- Front handle of a hand-held air tool; the fitter holds it against the recoil.
- Stands on a flat steel plate, 164 × 24 mm, with two M8 bolts 142 mm apart. Datum: the plate's top face, midway between the bolts.
- Under the hand, two screw heads stand 4 mm above the datum, 32.5 mm to each side.
- Behind it is a round hub of 13.6 mm radius, centred 32.5 mm back. Keep the handle's rear face within 18 mm of the datum.
- Thin work gloves must fit under it, and a thumb must reach a button 41 mm above the datum, over the hub.
- Loads on the bar: 250 N upward, 400 N forward.
- From -20 to 70 °C, oil and knocks.
- Yearly need: 4,000.

The hand wants a warm, rounded bar, and the loads want stiffness, so it is injection moulded in glass-filled nylon, PA6-GF30.

It is an arch 166 mm long, 28 mm wide and 43 mm high. The opening is 119 mm long at its foot and 31 mm high, which leaves 27 mm over the screw heads. The bar's top is level with the button, within 2 mm.

The fingers pull on the bar's lower edges with up to 250 N, and sharp ones would dig in. So the outer ones are rounded by 1.5 mm, on down the legs, and the rims of the cells are bevelled by 0.5 mm, which leaves 1 mm of flat on the side walls. The bevel covers the middle 95 mm, room for four gloved fingers. Beyond it, in the arch's round corners, the outer cells' rims stay sharp.

A solid bar would sink and warp in the mould. It is cored from below to 3 mm walls, with ribs between five cells. As a beam on 119 mm, 250 N in its middle gives about 40 MPa. The 400 N forward bends it the wider way and gives less.

The bolts sit in wells open to the ends, on bosses 12 mm high, so their heads stay out of the palm. Feet and bar are cored from below and the wells from above, all with draft, so the mould needs no slides.

The part in CadQuery (millimetres):

```python
"""Grip."""

from math import radians, tan
import cadquery as cq

GRIP_L, GRIP_W, GRIP_H, GRIP_BOLTS, GRIP_END_R, GRIP_EDGE = 166, 28, 43, 142, 22, 2.5
ARCH_L, ARCH_H, ARCH_R, WELL_W, WELL_Z, M8_CLEAR = 119, 31, 9, 20, 12, 9
GRIP_WALL, GRIP_RIB, GRIP_CELLS, GRIP_DRAFT = 3, 2, 5, 1
GRIP_LOW_EDGE, CELL_BEVEL = 1.5, 0.5


def grip_arch():
    """The room for the fingers."""
    top = ARCH_L / 2 - ARCH_H / tan(radians(86.5))
    return (
        cq.Workplane("YZ")
        .polyline([(-ARCH_L / 2, 0), (ARCH_L / 2, 0), (top, ARCH_H), (-top, ARCH_H)])
        .close()
        .extrude(2 * GRIP_W, both=True)
        .edges("|X")
        .edges(">Z")
        .fillet(ARCH_R)
    )


def rounded_row(width, length, radius, pitch, count):
    """Rounded rectangles in a row along Y."""
    return (
        cq.Sketch()
        .rarray(1, pitch, 1, count)
        .rect(width, length)
        .reset()
        .vertices()
        .fillet(radius)
        .reset()
    )


def bolt_cones(bottom_r, top_r, height):
    """A cone standing at each bolt."""
    cone = cq.Solid.makeCone(bottom_r, top_r, height)
    return cq.Workplane("XY").rarray(1, GRIP_BOLTS, 1, 2).eachpoint(lambda loc: cone.moved(loc))


inside, cell = GRIP_W - 2 * GRIP_WALL, (ARCH_L - GRIP_WALL + GRIP_RIB) / GRIP_CELLS
foot = (GRIP_L - ARCH_L) / 2

grip = cq.Workplane("XY").rect(GRIP_W, GRIP_L).extrude(GRIP_H, taper=GRIP_DRAFT)
grip = grip.faces(">Z").edges("|X").fillet(GRIP_END_R)
grip = (
    grip.edges()
    .filter(lambda e: abs(e.Center().x) > 1 and e.Center().z > 1)
    .fillet(GRIP_EDGE)
)
grip = grip.cut(grip_arch())

# the fingers pull on the bar's lower edges; their rounding runs on down the legs
grip = (
    grip.edges()
    .filter(lambda e: abs(e.Center().x) > 1 and abs(e.Center().z - ARCH_H) < 0.01)
    .fillet(GRIP_LOW_EDGE)
)

# the bar is cored from below, between ribs
cores = (
    cq.Workplane("XY", origin=(0, 0, GRIP_H - GRIP_WALL))
    .placeSketch(
        rounded_row(
            inside - 2 * GRIP_H * tan(radians(GRIP_DRAFT)), cell - GRIP_RIB - 0.5, 1.5, cell, GRIP_CELLS
        )
    )
    .extrude(WELL_Z + GRIP_WALL - GRIP_H, taper=-GRIP_DRAFT)
)
grip = grip.cut(cores)
grip = (
    grip.edges()
    .filter(lambda e: abs(e.Center().z - (GRIP_H - GRIP_WALL)) < 0.01)
    .fillet(0.8)
)

# the cells' rims are bevelled on the flat underside, in the outer cells up to the arch's corners
rim = 2 * ((GRIP_H - GRIP_WALL - ARCH_H) * tan(radians(GRIP_DRAFT)) + CELL_BEVEL)
mouth_w = inside - 2 * GRIP_H * tan(radians(GRIP_DRAFT)) + rim
mouth_l = cell - GRIP_RIB - 0.5 + rim
near, far = ((GRIP_CELLS - 1) * cell - mouth_l) / 2, ARCH_L / 2 - ARCH_R - 1
for length, pitch, count in ((mouth_l, cell, GRIP_CELLS - 2), (far - near, far + near, 2)):
    mouths = (
        cq.Workplane("XY", origin=(0, 0, ARCH_H))
        .placeSketch(rounded_row(mouth_w, length, 2, pitch, count))
        .extrude(2 * CELL_BEVEL, taper=45)
    )
    grip = grip.cut(mouths)

# the bolts' wells, open to the ends
wells = (
    cq.Workplane("XY", origin=(0, 0, WELL_Z))
    .placeSketch(rounded_row(WELL_W, 2 * WELL_W, 3, GRIP_BOLTS + WELL_W, 2))
    .extrude(GRIP_H, taper=-GRIP_DRAFT)
    .faces("<Z")
    .edges()
    .fillet(1)
)
grip = grip.cut(wells)

# the feet are cored round the bolts' bosses
foot_cores = (
    cq.Workplane("XY")
    .placeSketch(rounded_row(inside, foot - 2 * GRIP_WALL + 1, 2, GRIP_L - foot, 2))
    .extrude(WELL_Z - GRIP_WALL, taper=GRIP_DRAFT)
)
grip = grip.cut(foot_cores)
grip = grip.union(bolt_cones(M8_CLEAR / 2 + GRIP_WALL - 0.2, M8_CLEAR / 2 + GRIP_WALL, WELL_Z - 1))
grip = grip.cut(bolt_cones(M8_CLEAR / 2 + 0.2, M8_CLEAR / 2, WELL_Z))

result = grip
```
